- Lining for the lid of a laptop case that rides on a field robot.
- Job: a soft stop if a jolt throws the 2 kg laptop upward with the lid shut.
- Datum: the lid's inner floor.
- Lid: 427 x 312 mm inside, with folded edges of 1.5 mm inner radius. Rivet heads stand 1.8 mm in from the walls.
- Below it, when shut: a folded radio antenna 36 mm from the floor, and the laptop 46 mm from it. Neither may be pressed in normal use. The antenna stands on a USB receiver plugged into the laptop's side, and rises with the laptop.
- The lid opens to upright, and the lining must stay in place.
- 10 a year.

The lining must cushion a rare blow and otherwise touch nothing. A foam sheet of 20 mm with a notch above the antenna does this. It leaves 36 mm above the folded antenna and about 26 mm above the laptop, so the shut lid presses on neither. That gap also means that it buffers the laptop but does not clamp it.

In a jolt a plain sheet fails the antenna. It leaves only 16 mm above it, so the antenna strikes the foam first and must sink in about 10 mm before the laptop touches, and its USB plug takes that load. The sheet therefore has a notch right through, 25 mm deep and 100 mm long, in the short edge above the antenna, with the notch's middle 21 mm from that edge's middle toward the hinges. The antenna has the full 36 mm to the lid's floor, and the laptop meets the foam first. The antenna reaches the floor only if the laptop sinks in about 10 mm, half the foam's thickness.

The sheet measures 422 x 307 mm. This leaves 2.5 mm at each wall, which clears the rivet heads' 1.8 mm, so the foam lies flat without notches for them. The sheet's corners and the two inside the notch are rounded by 5 mm.

It is cut by laser, which needs no cutting die for ten pieces a year. Glue holds it when the lid stands upright.

The part in CadQuery (millimetres):

```python
"""Lid foam."""

import cadquery as cq

CASE_W = 430
CASE_L = 315
FOAM_T, FOAM_W, FOAM_L = 20, CASE_W - 8, CASE_L - 8
NOTCH_W, NOTCH_L, NOTCH_Y = 25, 100, 21  # clears the folded antenna; with the lid on its back, the hinges lie toward +y and the antenna's edge toward +x

notch = (
    cq.Workplane("XY")
    .box(NOTCH_W + 10, NOTCH_L, FOAM_T, centered=(False, True, False))
    .edges("|Z")
    .fillet(5)
    .translate((FOAM_W / 2 - NOTCH_W, NOTCH_Y, 0))
)

foam = (
    cq.Workplane("XY")
    .box(FOAM_W, FOAM_L, FOAM_T, centered=(True, True, False))
    .edges("|Z")
    .fillet(5)
    .cut(notch)
)

result = foam
```
